- **Job:** lifts the lid of a charcoal oven with one hand, often gloved, and keeps the lid's boards flat.
- **Lid:** round, 360 mm across and 12 mm thick, made of four pine boards glued edge to edge. They swell and shrink across their joints.
- **Datum:** the lid's centre, at its top face.
- **Groove:** straight through the centre, across all four boards; 5 mm deep, 13.2 mm wide at the bottom, flanks at 76°.
- **Load:** about 7 N, every few minutes.
- **Room:** up to 40 mm above the lid; nothing past its edge.
- **Conditions:** warm, steamy, rained on.
- **Number:** 1,000 a year.

One pine batten does both jobs. It runs the full 360 mm, so every board is held down along its groove, and its grain runs lengthwise, where wood hardly moves.

The dovetail is 13 mm wide at the bottom and 5 mm deep. With 0.2 mm of play it slides in, and the sloping flanks keep the boards from lifting. It should be glued to one board only, near the middle, so that the rest can swell along it.

The grip is 13 mm thick and stands 23 mm above the lid. Its top is level for 190 mm, room for a gloved hand, then slopes to 1 mm at the ends, which leaves no corners at the lid's edge to catch a sleeve.

The batten is planed, sawn to length and dovetailed, and its slopes are routed.

The model, in CadQuery:

```python
"""Handle."""

from math import radians, tan
import cadquery as cq

LID_D = 360
HANDLE_T, HANDLE_H, HANDLE_FLAT, HANDLE_END = 13, 23, 190, 1
DOVETAIL_H = 5
DOVETAIL_ANGLE = 76


def dovetail(width):
    """Its section, hanging from the lid's top face."""
    neck = width / 2 - DOVETAIL_H / tan(radians(DOVETAIL_ANGLE))
    return [(-neck, 0), (-width / 2, -DOVETAIL_H), (width / 2, -DOVETAIL_H), (neck, 0)]


HANDLE_TOP = [(LID_D / 2, HANDLE_END), (HANDLE_FLAT / 2, HANDLE_H), (-HANDLE_FLAT / 2, HANDLE_H), (-LID_D / 2, HANDLE_END)]

handle = (
    cq.Workplane("YZ")
    .polyline([*HANDLE_TOP, (-LID_D / 2, 0), (LID_D / 2, 0)])
    .close()
    .extrude(HANDLE_T / 2, both=True)
)
rail = cq.Workplane("XZ").polyline(dovetail(HANDLE_T)).close().extrude(LID_D / 2, both=True)

result = handle.union(rail)
```
